A robot's upper arm is a hollow casting with an opening about 93 mm across over the shoulder joint, for driving screws and laying cables. It needs a removable cover that continues the arm's shape.

Datum: the joint axis where it meets the flat seat. "Up" points to the elbow.

- Three M4 threads in the seat: 42 mm to either side at 36 mm up, and on the centre line at 58 mm down.
- The seat ends at a step 48 mm up. Beyond it the arm's outer face lies 14 mm above the seat.
- Round the joint the arm's outline has a radius of 73.8 mm at the seat and slopes in to 64 mm at the height of that face. Toward the elbow its flanks draw in, slightly hollow with a radius of 2000 mm: at the step they stand 68.8 mm from the centre line at the seat and 58.7 mm at the height of the face.
- Cables pass beneath, below the level of the seat.
- It carries no load but knocks and a leaning hand.
- The screws should not stand out.
- Dry indoor use, visible, 200 a year.

The shape is a bevelled shell with a curved crown, seen by every user, so I mould it in ABS with a 2.5 mm skin.

The outside follows the arm's own slope, so the bevel runs on across the joint. It meets the arm's face at the step and rises to a crown 20 mm above the seat beyond the joint axis. Outer edges are rounded by 6 mm. A gap at the step, 0.5 mm at the seat and 0.8 mm at the face because of the draft, takes up the moulding's tolerance and the screws' play.

The rim ends in a 1 mm upright land, since the slope would otherwise run out to a feather edge that moulds badly and chips. Inside corners along the step have a radius of 1.3 mm, about half the wall, and the crown's edge has 3.5 mm inside. The roots of the wells are drawn sharp, and must get a radius of 0.5 mm before the mould is cut.

Each M4 screw sits in a drafted well 8 mm wide and clamps 3 mm of plastic on the seat, so its head lies below the surface. The walls round the wells are 1.8 mm, thinner than the skin, to limit sink marks. The gate is on the edge that faces the step.

CAD program (CadQuery, mm):

```python
"""Lower arm cover. The joint axis is Y, the seat lies at y = 156, and Z points up to the elbow."""

import math
import cadquery as cq

UPPER_ARM = 270
CLEAR = {2.5: 2.9, 3: 3.4, 4: 4.5, 5: 5.5, 6: 6.6, 8: 9, 10: 11}
DRAFT = 1.2
SKIN = 2.5
WELL_R = 4
CORNER_R, RIM_LAND = 1.3, 1  # inside corners of the covers, and the land that keeps a bevelled rim from ending in a feather edge
ARM_EDGE = 150
ARM_FACE = 170
ARM_SEAT = 156
ARM_RADII = {ARM_EDGE: (78, 63), ARM_FACE: (64, 47)}
WAIST_R = 2000  # the flanks are slightly hollow
LOW_COVER_TO = 48
LOW_COVER_FLAT = -5
LOW_COVER_CROWN = 176
LOW_COVER_SCREWS = [(-42, 36), (42, 36), (0, -58)]


def spun(points):
    """Revolves a half section of (radius, height) about the Y axis."""
    return cq.Workplane("XY").polyline(points).close().revolve(360, (0, 0, 0), (0, 1, 0))


def lean(length):
    return length * math.tan(math.radians(DRAFT))


def cover_screws(body, spots, depth, grip=3):
    """Drafted wells for the M4 screws of a cover, down to its seat."""
    well = spun([(0, -1), (CLEAR[4] / 2, -1), (CLEAR[4] / 2, grip), (WELL_R, grip), (WELL_R + lean(depth), depth + grip), (0, depth + grip)])
    for spot in spots:
        body = body.cut(well.translate(spot))
    return body


def cover_bosses(room, spots, depth):
    """Leaves a drafted boss round each well in the room under a cover."""
    boss = spun([(0, 0), (WELL_R + 1.8, 0), (WELL_R + 1.8 + lean(depth), depth), (0, depth)])
    for spot in spots:
        room = room.cut(boss.translate(spot))
    return room


def arm_outline(y, low, top):
    """The outline round both joints at one level."""
    z = (UPPER_ARM ** 2 + (WAIST_R + low) ** 2 - (WAIST_R + top) ** 2) / (2 * UPPER_ARM)
    centre = cq.Vector(z, math.sqrt((WAIST_R + low) ** 2 - z * z), 0)
    p, q = [cq.Vector(at, 0, 0) + (centre - cq.Vector(at, 0, 0)).normalized() * r for at, r in ((0, low), (UPPER_ARM, top))]
    waist = centre.y - WAIST_R
    side = cq.Plane(origin=(0, y, 0), xDir=(0, 0, 1), normal=(0, 1, 0))  # sketches on it are (z, x)
    return (
        cq.Workplane(side)
        .moveTo(p.x, p.y)
        .threePointArc((z, waist), (q.x, q.y))
        .threePointArc((UPPER_ARM + top, 0), (q.x, -q.y))
        .threePointArc((z, -waist), (p.x, -p.y))
        .threePointArc((-low, 0), (p.x, p.y))
        .close()
        .val()
    )


crown = LOW_COVER_CROWN

(low0, top0), (low1, top1) = ARM_RADII[ARM_EDGE], ARM_RADII[ARM_FACE]


def level(y, inset=0):
    t = (y - ARM_EDGE) / (ARM_FACE - ARM_EDGE)
    return arm_outline(y, low0 + (low1 - low0) * t - inset, top0 + (top1 - top0) * t - inset)


def share(inset):
    """The room below the drafted seam."""
    seam = LOW_COVER_TO - inset
    return (
        cq.Workplane("YZ")
        .polyline([(ARM_SEAT, -100), (ARM_SEAT + 30, -100), (ARM_SEAT + 30, seam - lean(30)), (ARM_SEAT, seam)])
        .close()
        .extrude(100, both=True)
    )


def shell(inset):
    land = ARM_SEAT + RIM_LAND
    if inset:
        foot = [level(ARM_SEAT, inset * 1.25)]
    else:
        foot = [level(land, -2 * lean(RIM_LAND)).translate(cq.Vector(0, -RIM_LAND, 0)), level(land)]
    body = cq.Workplane(obj=cq.Solid.makeLoft([*foot, level(crown - inset + 1, inset * 1.25)], True))

    # the crown runs out at the seam
    under_crown = (
        cq.Workplane("YZ")
        .moveTo(ARM_FACE - inset, LOW_COVER_TO)
        .spline([(crown - inset, LOW_COVER_FLAT)], tangents=[(0.15, -1), (0, -1)], includeCurrent=True)
        .lineTo(crown - inset, -100)
        .lineTo(100, -100)
        .lineTo(100, LOW_COVER_TO)
        .close()
        .extrude(100, both=True)
    )
    body = body.intersect(under_crown)

    # round the rim of the crown, but not the seam
    body = (
        body.edges()
        .filter(lambda e: e.geomType() != "LINE" and e.Center().y > ARM_FACE - inset and e.Center().z < LOW_COVER_TO - 1)
        .fillet(6 - inset)
    )
    body = body.intersect(share(0.5 + inset))
    if inset:
        body = body.faces(">Z").edges("not <Y").fillet(CORNER_R)
    return body


spots = [(x, ARM_SEAT, z) for x, z in LOW_COVER_SCREWS]
room = cover_bosses(shell(SKIN), spots, crown - ARM_SEAT)
cover = shell(0).cut(room)
result = cover_screws(cover, spots, crown - ARM_SEAT)
```
